A sensor board sits behind a small motor and is soldered to its tabs. This part carries the board and keeps its live pins off the steel can. Datum: motor axis at the can's rear face; x toward the connector, z away from the motor; mm.

- Can 24.4 across; rear boss 6.4 across, 2.5 high.
- Solder tabs 2 × 0.4, 5 high, at y ±9. They must stand out of the board by 0.5.
- Board: 1 thick, radius 11.5, with a tongue 15 wide out to x 11.8; holes 2.12 at (−5.4, ±6.2).
- Six connector pins at x 9, y −5 to 5, reach 2.4 under the board. Plugging in presses on the board there.
- A cover on the board has gripping holes, 1.92 across flats and 5.5 deep, over the board's two holes. This part must hold it.
- 400,000 a year.

Height is squeezed from both sides. The pins need 2.4 mm, an insulating floor 0.7 mm and a gap 0.3 mm, which makes 3.4 mm. The tabs then still stand 0.6 mm out of the board.

The part is a tray, injection moulded in PA6, which insulates and is tough enough for pressed posts. Its outline follows the board with 0.5 mm to spare. The 1 mm rim carries the board's edge, and a rib at x 6 to 7 supports it on the other side of the connector's pins, so plugging in doesn't bend the board or load the solder joints.

A collar with a 6.52 mm bore centres the tray on the motor's boss, and two windows in the floor let the tabs through. Two 2 mm posts rise from thicker feet, locate the board, and stand 4 mm above it for the cover to grip. Their tips are chamfered 0.3 mm.

The part in CadQuery (millimetres):

```python
"""Encoder spacer. A tray between can and board, centred on the motor's rear boss. Its rim and a rib carry the board on both sides of the header's pins."""

import math
import cadquery as cq

DRAFT = 0.6
SLIP = 0.12  # play of a moulded hole on its pin, more than the 0.1 that it strays
REAR_BOSS, TAB, TAB_PITCH = (6.4, 2.5), (2, 0.4, 5), 18
BOARD_R = 11.5
BOARD_T = 1
BOARD_TONGUE = (11.8, 15)
SPACER_H, SPACER_FLOOR, ENCODER_R, ENCODER_WALL = 3.4, 0.7, 12, 1  # the spacer's floor lies between the header's tails and the can
POSTS = [(-5.4, way * 6.2) for way in (-1, 1)]
POST_D = 2
POST_L = 4
POST_BOSS_R = 1.9
HOOD_X = 6


def drafted_disc(centre, radius, z0, z1):
    """A round body that narrows from z0 toward z1. It has the given radius at z0."""
    height = abs(z1 - z0)
    end_radius = radius - height * math.tan(math.radians(DRAFT))
    way = cq.Vector(0, 0, math.copysign(1, z1 - z0))
    return cq.Workplane(obj=cq.Solid.makeCone(radius, end_radius, height, cq.Vector(*centre, z0), way))


def drafted_pane(xs, ys, z0, z1):
    """A rectangular body that narrows from z0 toward z1. It has the given size at z0."""
    return (
        cq.Workplane("XY", origin=(sum(xs) / 2, sum(ys) / 2, z0))
        .rect(xs[1] - xs[0], ys[1] - ys[0])
        .extrude(z1 - z0, taper=DRAFT)
    )


def lead_in(centre, d, z, way, size=0.3):
    """The chamfer at the mouth z of a hole that runs toward way, 1 or -1."""
    cone = cq.Solid.makeCone(d / 2 + size, d / 2 - 0.2, size + 0.2, cq.Vector(*centre, z), cq.Vector(0, 0, way))
    return cq.Workplane(obj=cone)


def board_body(margin, z0, z1):
    """The board's outline, grown by margin, as a drafted body."""
    half_width = BOARD_TONGUE[1] / 2 + margin
    tongue = drafted_pane((0, BOARD_TONGUE[0] + margin), (-half_width, half_width), z0, z1)
    return drafted_disc((0, 0), BOARD_R + margin, z0, z1).union(tongue)


margin, bore = ENCODER_R - BOARD_R, REAR_BOSS[0] + SLIP

spacer = (
    board_body(margin, 0, SPACER_H)
    .cut(board_body(margin - ENCODER_WALL, SPACER_H, SPACER_FLOOR))
    .union(drafted_pane((HOOD_X, HOOD_X + ENCODER_WALL), (-9.6, 9.6), SPACER_FLOOR, SPACER_H))
    .union(drafted_disc((0, 0), bore / 2 + ENCODER_WALL, SPACER_FLOOR, REAR_BOSS[1]))
    .cut(cq.Workplane("XY").circle(bore / 2).extrude(REAR_BOSS[1]))
    .cut(lead_in((0, 0), bore, 0, 1))
)

tabs = (
    cq.Workplane("XY")
    .pushPoints([(0, -TAB_PITCH / 2), (0, TAB_PITCH / 2)])
    .rect(TAB[0] + 0.3, TAB[1] + 0.7)
    .extrude(SPACER_FLOOR)
)
spacer = spacer.cut(tabs)

for at in POSTS:
    spacer = spacer.union(drafted_disc(at, POST_BOSS_R - 0.4, SPACER_FLOOR, SPACER_H))
    spacer = spacer.union(
        cq.Workplane("XY", origin=(*at, SPACER_H)).circle(POST_D / 2).extrude(BOARD_T + POST_L)
    )

result = spacer.faces(">Z").edges().chamfer(0.3)
```
